An eight-sided control cabinet, 584 mm across flats with 140 mm corner faces, is closed by two wall pieces. This one covers five sides: the left side, the front and the three corners next to them.

Datum: cabinet axis at floor level.
- Floor plate underside at 145 mm, deck underside at 928 mm.
- Each corner face also fronts a leg down to the floor. An anchor behind it must be reached from outside.
- Left side: a 300 x 560 mm equipment board must pass in. A panel 380 x 764 mm covers the way. Its six M6 fixings are at ±177 mm from the middle and 171, 535 and 899 mm high, with no leak path inward.
- Front: a console covers 380 mm width from 488 to 913 mm high; hands and wiring must reach it from inside.
- Front-left corner: a sensor bracket with two M5 screws at ±35 mm, 335 mm high, and a 5 mm cable at 297 mm.
- Washed daily; 50 a year.

Five faces from one sheet leave only four 45° bends and two end seams. The bends add up to 180°, so the piece stays an open U that comes off the press brake. It is 2 mm stainless 316, laser-cut and bent with a 2 mm inside radius.

The corner faces run on down as leg fronts. They are 134 mm wide, 3 mm in from each bend line, so their edges start on flat metal. Each has a window 110 x 131 mm, starting 6 mm over the floor, for reaching the anchor.

The left opening is 320 x 680 mm, which passes the board and stays inside the panel's screws. The front opening is 330 x 340 mm, behind the console. Both have 12 mm corner radii.

The six panel fixings get 8.7 mm holes for blind clinched standoffs, which leave no path inward. The bracket's screws get 6.4 mm holes for clinch nuts, and its cable a 12 mm hole for a grommet. There is also a 16 mm hole below them, 237 mm high, which no need asks for: nothing passes through it, and it only adds a rubber blanking plug with an edge that holds dirt. Hole and plug must both be left out; as long as the hole is cut, the plug must be in before the cabinet is washed. Straight cut edges are broken by 0.2 mm; round holes stay sharp for what is pressed into them.

The model, in build123d:

```python
"""Front shell. Walls and corner faces; each corner face runs on down as the front of a leg."""

from build123d import *

DECK = 932
CABINET = 584
CORNER = 99
LEG = 145
SHEET = 2
DECK_T = 4
HALF, FLAT = CABINET / 2, CABINET / 2 - CORNER
WALL_TOP = DECK - DECK_T
EDGE_BREAK = 0.2  # on the cut edges of sheets too large to tumble
LEG_W = 134
LEG_WINDOW = (110, 131)
SOLE_T = 6
DOOR_OPENING = (320, 680)
DOOR_SCREWS = [(y, z) for y in (-177, 177) for z in (171, 535, 899)]
CONSOLE_OPENING = (330, 340, 700)
PANEL_HOLE = 22.3
BRACKET_SCREWS = [(-35, 335), (35, 335)]
SCANNER_CABLE_Z = 297
GROMMET_HOLE = 12
WALL_PLUG_AT = (0, 237)
WALL_PLUG_HOLE = 16
BACKPLATE_Z = 580
BACKPLATE_SCREWS = [(y, BACKPLATE_Z + z) for y in (-135, 135) for z in (-265, 265)]
ISOLATOR_AT = (60, 780)


def broken(corners):
    """An outline's points; a corner with a third number is chamfered by it."""
    points = []
    for before, corner, after in zip(corners[-1:] + corners[:-1], corners, corners[1:] + corners[:1]):
        here = Vector(corner[:2])
        points += [tuple(here + (Vector(p[:2]) - here).normalized() * corner[2])[:2] for p in (before, after)] if len(corner) > 2 else [corner]
    return points


PLAN = [(-FLAT, HALF), (-HALF, FLAT), (-HALF, -FLAT), (-FLAT, -HALF), (FLAT, -HALF), (HALF, -FLAT), (HALF, FLAT), (FLAT, HALF)]
BUTT = 0.85  # the shells stop short of the two corners where they are welded together
FRONT_PATH, REAR_PATH = ([broken([(*p, BUTT) for p in PLAN])[2 * first + 1], *(PLAN * 2)[first + 1 : last], broken([(*p, BUTT) for p in PLAN])[2 * last % 16]] for first, last in ((0, 5), (5, 8)))
DOOR_MIDDLE = sum(DOOR_SCREWS[k][1] for k in (0, 2)) / 2


def folded(path, t):
    """The section of a bent sheet: its outside follows the path and turns left, with an inside radius of one thickness."""
    path = [Vector(p) for p in path]
    inward = [(b - a).normalized().rotate(Axis.Z, 90) for a, b in zip(path, path[1:])]
    inside = [p + (a + b) * (t / (1 + a.dot(b))) for p, a, b in zip(path, inward[:1] + inward, inward + inward[-1:])]
    with BuildSketch() as sketch:
        with BuildLine():
            FilletPolyline(path, radius=2 * t)
            FilletPolyline(inside, radius=t)
            Line(path[0], inside[0])
            Line(path[-1], inside[-1])
        make_face()
    return sketch.sketch


def cut_edges(sheet, t):
    """On both faces of a sheet. Round holes stay sharp, for what is clinched or sealed in them."""
    across = lambda edge: abs(edge.length - t) < 0.001
    return [edge for face in sheet.faces() if face.edges().filter_by(across) for edge in face.edges() if not across(edge) and not edge.is_closed]


def wall_plane(k):
    """The outside of the wall that starts at corner k of the plan: x along it from its middle, y up from the floor."""
    a, b = Vector(PLAN[k]), Vector(PLAN[(k + 1) % 8])
    return Plane((a + b) / 2, x_dir=b - a, z_dir=(b - a).rotate(Axis.Z, -90))


DOOR_WALL, CONSOLE_WALL, BACKPLATE_WALL, REAR_WALL, SCANNER_WALLS = 1, 3, 5, 7, (2, 6)
STANDOFF_HOLE = 8.7
CLINCH_HOLE = 6.4


def wall_cutouts(k):
    with BuildSketch() as sketch:
        if k % 2 == 0:
            with Locations((0, SOLE_T)):
                Rectangle(*LEG_WINDOW, align=(Align.CENTER, Align.MIN))
        if k == DOOR_WALL:
            with Locations((0, DOOR_MIDDLE)):
                RectangleRounded(*DOOR_OPENING, 12)
        if k == CONSOLE_WALL:
            with Locations((0, CONSOLE_OPENING[2])):
                RectangleRounded(*CONSOLE_OPENING[:2], 12)
        holes = {DOOR_WALL: [(p, STANDOFF_HOLE) for p in DOOR_SCREWS], BACKPLATE_WALL: [(p, STANDOFF_HOLE) for p in BACKPLATE_SCREWS], REAR_WALL: [(ISOLATOR_AT, PANEL_HOLE)]}.get(k, [])
        if k in SCANNER_WALLS:
            holes = [(p, CLINCH_HOLE) for p in BRACKET_SCREWS] + [((0, SCANNER_CABLE_Z), GROMMET_HOLE), (WALL_PLUG_AT, WALL_PLUG_HOLE)]
        for place, d in holes:
            with Locations(place):
                Circle(d / 2, mode=Mode.ADD)
    return sketch.sketch


first = 0
path = FRONT_PATH

with BuildPart() as shell:
    extrude(Plane.XY.offset(LEG) * folded(path, SHEET), WALL_TOP - LEG, dir=(0, 0, 1))
    for k in range(first, first + len(path) - 1):
        if k % 2 == 0:
            with Locations(wall_plane(k)):
                Box(LEG_W, LEG, SHEET, align=(Align.CENTER, Align.MIN, Align.MAX))
        extrude(wall_plane(k) * wall_cutouts(k), SHEET, dir=-wall_plane(k).z_dir, mode=Mode.SUBTRACT)
    chamfer(cut_edges(shell, SHEET), EDGE_BREAK)

result = shell.part
```
